Closes the watertight motor housing of a pool robot, 3 m deep; 20,000 a year. Datum: the housing's mouth plane and the motor shaft's axis; outward is positive, y up.

- Housing: round neck, 82 mm bore, centred at y +5.5. Its mouth widens to 86.3 mm for 5.4 mm of depth, for an 80 × 3 O-ring. Four holes for 3.5 mm screws lie 48 mm from the neck's centre at 40, 140, 240 and 300°.
- Motor: a 25 mm spigot, from −16 to −4 mm, needs centring.
- Shaft: 8 mm, 3,000 rpm, passes through you in a seal of 8 × 19 × 7 mm.
- Propeller shroud: two feet rest at +13 mm, screwed at x ±25. They centre on a round boss through a 24.8 mm opening.
- Wires loop back to −2.5 mm, within 37.5 mm of the neck's centre.

Chlorinated water outside, a warm motor inside.

Seal and motor must share one axis, so a single core pin forms both the 25.1 mm register for the spigot and the 19 mm seat for the shaft seal.

A hollow plug, 81.5 mm across, enters the neck and leaves room for the wires. It carries the O-ring: the gap to the housing's seat is 2.4 mm, which squeezes the 3 mm cord by a fifth. A step behind the ring pushes it home.

At 3 m, 0.03 MPa on 5,850 mm² presses the cap on with 175 N. In air and in shallow water the four screws have to hold it against the warm air inside: sealed in at 20 °C and heated by 40 °C, it gains 0.014 MPa and pushes outward with 80 N. That is about 20 N a screw, little for a 3.5 mm screw. At 3 m the water also pushes the shaft seal inward with 7 N, which its press fit must hold.

Glass-filled PP stays stiff when warm and stands the water. The flange is 2.8 mm thick. Outside, a 24.4 mm boss centres the shroud, and two screw bosses carry its feet. The shaft's drill takes away the sprue.

The part in FreeCAD (millimetres):

```python
"""Motor cap. Z runs outward along the motor shaft and Y is up; the housing's mouth plane lies at Z = 62 (POD_END)."""

import math
import FreeCAD as App
import Part
from FreeCAD import Vector

DRAFT = 0.6  # on ribs, bosses and bores
PILOT = 2.5
CLEAR = 4
BOSS_D = 7.4
MOTOR_L = 108
SPIGOT_D = 25
REAR_SPIGOT_L = 12
SHAFT_D = 8
POD_END = 62
POD_WALL = 2.8
POD_FACE, MOTOR_BACK = POD_END + POD_WALL, MOTOR_L - POD_END
NECK_RISE = 5.5
NECK_R = 41
CAP_PLUG_R, CAP_PLUG_L, CAP_SCREW_R, CAP_SCREW_TURNS = NECK_R - 0.25, 10, 48, (40, 140, 240, 300)
RING_SEAT_R = CAP_PLUG_R + 2.4
RING_LEAD = 1.2
REGISTER_D, SHAFT_HOLE, SEAL_Z, SEAL_D, SEAL_W, SEAL_BOSS_R, SEAL_BOSS_END = SPIGOT_D + 0.1, SHAFT_D + 1, 67, 19, 7, 12.2, 77.5  # shaft seal 8 x 19 x 7
SHROUD_FOOT_Z = 75
SHROUD_SCREW_X = 25


def tan(degrees):
    return math.tan(math.radians(degrees))


def polar(r, degrees):
    return r * math.cos(math.radians(degrees)), r * math.sin(math.radians(degrees))


def peg(x, y, tip, root, d):
    """A round boss or core pin along Z, d across at its tip and growing toward its root."""
    h = abs(root - tip)
    return Part.makeCone(d / 2, d / 2 + h * tan(DRAFT), h, Vector(x, y, tip), Vector(0, 0, root - tip))


def rib(x0, x1, y0, y1, tip, root):
    """A rib or pad along Z, of this size at its tip and growing toward its root."""
    def ring(z, g):
        corners = [(x0 - g, y0 - g), (x1 + g, y0 - g), (x1 + g, y1 + g), (x0 - g, y1 + g), (x0 - g, y0 - g)]
        return Part.makePolygon([Vector(x, y, z) for x, y in corners])

    return Part.makeLoft([ring(tip, 0), ring(root, abs(root - tip) * tan(DRAFT))], True, True)


def turned(points):
    """A body of revolution from (radius, height) corners."""
    outline = Part.makePolygon([Vector(r, 0, z) for r, z in [*points, points[0]]])
    return Part.Face(outline).revolve(Vector(0, 0, 0), Vector(0, 0, 1), 360)


CAP_SCREWS = [(x, NECK_RISE + y) for x, y in (polar(CAP_SCREW_R, turn) for turn in CAP_SCREW_TURNS)]


def shaft_end(register):
    """What the housing's end and its cap have in common: the boss of the shaft seal and those of the shroud; and their holes, from the mouth of the motor's register on."""
    r, seal, floor = REGISTER_D / 2, SEAL_D / 2, SEAL_Z + SEAL_W
    step = min(register + 4.5, SEAL_Z - 1.5)
    solids = [turned([(0, register), (r + 2.3, register), (r + 2.5, POD_FACE - 1), (r + 2.4, POD_FACE + 2), (SEAL_BOSS_R + 0.1, POD_FACE + 5),
                      (SEAL_BOSS_R, SEAL_BOSS_END - 0.5), (SEAL_BOSS_R - 0.5, SEAL_BOSS_END), (0, SEAL_BOSS_END)])]
    holes = [turned([(0, register), (r + 0.4, register), (r, register + 0.6), (r, step), (r - 0.8, step), (r - 1, SEAL_Z - 1.4),
                     (seal + 0.4, SEAL_Z - 1.4), (seal, SEAL_Z), (seal, floor), (0, floor)])]
    for x in (-SHROUD_SCREW_X, SHROUD_SCREW_X):
        solids.append(peg(x, 0, SHROUD_FOOT_Z, POD_FACE - 1, BOSS_D))
        holes.append(peg(x, 0, POD_FACE - 0.7, SHROUD_FOOT_Z + 1, PILOT + 0.2))
    return solids, holes


def cap_ears(tip, root):
    """The four ears that the cap's screws go through."""
    ear = peg(CAP_SCREW_R, 0, tip, root, BOSS_D).fuse(rib(NECK_R + 1, CAP_SCREW_R, -2.4, 2.4, tip, root)).removeSplitter()
    return [ear.rotated(Vector(0, 0, 0), Vector(0, 0, 1), turn).translated(Vector(0, NECK_RISE, 0)) for turn in CAP_SCREW_TURNS]


def make_motor_cap():
    """Its plug carries the O-ring, which the step behind it pushes into the housing's neck."""
    tip, step, r = POD_END - CAP_PLUG_L, POD_END - RING_LEAD, RING_SEAT_R + POD_WALL
    bosses, bores = shaft_end(MOTOR_BACK + REAR_SPIGOT_L - 4)
    inner = CAP_PLUG_R - 2.5
    cap = turned([(0, POD_END), (inner, POD_END), (CAP_PLUG_R - 2.2, tip), (CAP_PLUG_R - 0.6, tip), (CAP_PLUG_R, tip + 1.5), (CAP_PLUG_R, step),
                  (RING_SEAT_R - 0.15, step), (RING_SEAT_R - 0.1, POD_END), (r, POD_END), (r - 0.1, POD_FACE), (0, POD_FACE)])
    # the corner between the plug's inside and the cap's plate
    corner = [e for e in cap.Edges if isinstance(e.Curve, Part.Circle)
              and abs(e.Curve.Radius - inner) < 0.01 and abs(e.Curve.Center.z - POD_END) < 0.01]
    cap = cap.makeFillet(1, corner).translated(Vector(0, NECK_RISE, 0))
    cap = cap.multiFuse([*bosses, *cap_ears(POD_FACE, POD_END)]).removeSplitter()
    holes = [Part.makeCylinder(CLEAR / 2, 4, Vector(x, y, POD_FACE - 4)) for x, y in CAP_SCREWS]
    holes.append(Part.makeCylinder(SHAFT_HOLE / 2, SEAL_BOSS_END - tip + 2, Vector(0, 0, tip - 1)))
    for hole in [*bores, *holes]:
        cap = cap.cut(hole)
    return cap.removeSplitter()


result = make_motor_cap()
Part.show(result)
```
